Background: a machine that digs shafts stands in the shaft's lining on five long box legs. The outer part of each leg unbolts for the road. This piece closes that part's box above and below.

Requirements, with radii from the machine's axis:
- It fits between two end flanges whose faces are at 7,500 and 9,050 mm.
- Two upright side plates meet it. Their outer faces are 728 mm apart at the inner flange and 620 mm at the outer one.
- The box is 1,050 mm deep overall.
- The leg's tip is held up at radius 10,220 mm with 1,010 kN in the worst case, so the lower piece is in tension and the upper one in compression.
- It works in muddy water and is painted.
- Ten pieces a year.

At the inner flange the tip's force has a lever of 2.72 m, which makes 2.75 MN m. Top and bottom of the box are about 1.02 m apart, so each carries 2,690 kN if the sides are left out of the sum.

With 30 mm of S355, 728 mm wide, that is 123 MPa. At the outer flange the moment has fallen to 1.18 MN m and the stress to about 62 MPa, so the plate can narrow with the box.

The outline is a plain trapezium, 1,550 mm long, torch-cut in one piece. It has no seam or hole in the stressed length. It is even about its centre line, so the same piece serves above and below. Its long edges end flush with the side plates, where the corner welds run.

The part in CadQuery (millimetres):

```python
"""Extension plate."""

import math
import cadquery as cq


def tan(a): return math.tan(math.radians(a))


LEG_T = 30
LEG_TAPER = 2
SPLICE_R = 7450
TIP_R = 9100
TIP_HALF = 310
FLANGE_T = 50


def leg_half(r):
    """Half the width of a leg at radius r."""
    return TIP_HALF + (TIP_R - FLANGE_T - r) * tan(LEG_TAPER)


start = SPLICE_R + FLANGE_T
end = TIP_R - FLANGE_T

result = (
    cq.Workplane("XY")
    .polyline([(start, -leg_half(start)), (end, -leg_half(end)), (end, leg_half(end)), (start, leg_half(start))])
    .close()
    .extrude(LEG_T)
)
```
